- Raises a laser receiver above a field machine and sets its height by hand.
- The receiver weighs 1.8 kg, is 232 mm high and clamps to a 32 mm tube.
- It slides through a collar, bore 32.3 mm, whose top is 28 mm above the end of a fixed mast. A hand screw locks it there.
- A guide bushing 30 mm long sits on the lower end, held by a 5 mm cross pin at mid-length. It runs inside the mast and stops under the collar.
- Setting range: at least 500 mm, from the receiver resting on the collar upward.
- Jolts of 3 g sideways; the receiver must not sway visibly.
- A plug, chosen to suit, closes the top against rain.
- 60 a year.

The clamps ask for 32 mm outside, so this is a stock tube cut to length. I take 6063-T6 with a 2.5 mm wall: it is light, doesn't rust where the paint would wear off, and needs no machining on its sliding surface.

The length adds up from the lower end: 30 mm of guide, 28 mm of collar, 582 mm of travel, 232 mm of receiver and 8 mm to spare, in all 880 mm.

At the top setting the receiver's middle stands about 700 mm above the collar. At 3 g it bends the tube with 53 N × 0.7 m = 37 N m. The 0.5 kg of tube above the collar adds 15 N × 0.41 m = 6 N m, and the 43 N m together are 27 MPa. The same jolt bends the tube so far that the receiver moves about 4 mm sideways, 0.6% of its height above the collar. That is small, but an eye on the receiver can catch it at the top setting; at half that height it is 0.5 mm. So the tube as drawn misses the brief at its upper settings. It must become stainless steel, still 32 × 2.5 mm, which is nearly three times as stiff and doesn't rust either, and be cut to 800 mm, which leaves 502 mm of travel. The receiver's middle then stands at most 618 mm above the collar and moves about 1.1 mm at 3 g: 0.8 mm from the receiver's weight and 0.3 mm from the tube's. That is hard to see from two metres; a look at the first one on the machine must confirm it.

One 5 mm hole, 15 mm from the foot, takes the guide's pin. It lies below the collar's 32.3 mm bore at every setting, so it never meets the bending at the clamp.

The part in build123d (millimetres):

```python
"""Mast slider. It stands upright; z = 0 is the ground under the machine, 1480 below the tube's lower end."""

from build123d import *

CUT = Mode.SUBTRACT
SLIDER = (32, 2.5)
SLIDER_FOOT = 1480
SLIDER_TOP = 2360
ALONG_X = Plane.YZ


def rounds(d, z0, z1, spots=((0, 0),), plane=Plane.XY, mode=Mode.ADD):
    add([Solid.make_cylinder(d / 2, abs(z1 - z0), Plane(plane.from_local_coords((*spot, min(z0, z1))), plane.x_dir, plane.z_dir)) for spot in spots], mode=mode)


def holes(d, z0, z1, spots=((0, 0),), plane=Plane.XY):
    rounds(d, z0, z1, spots, plane, CUT)


def pipe(section, z0, z1):
    rounds(section[0], z0, z1)
    holes(section[0] - 2 * section[1], z0, z1)


with BuildPart() as part:
    pipe(SLIDER, SLIDER_FOOT, SLIDER_TOP)
    holes(5, -20, 20, [(0, SLIDER_FOOT + 15)], ALONG_X)

result = part.part
```
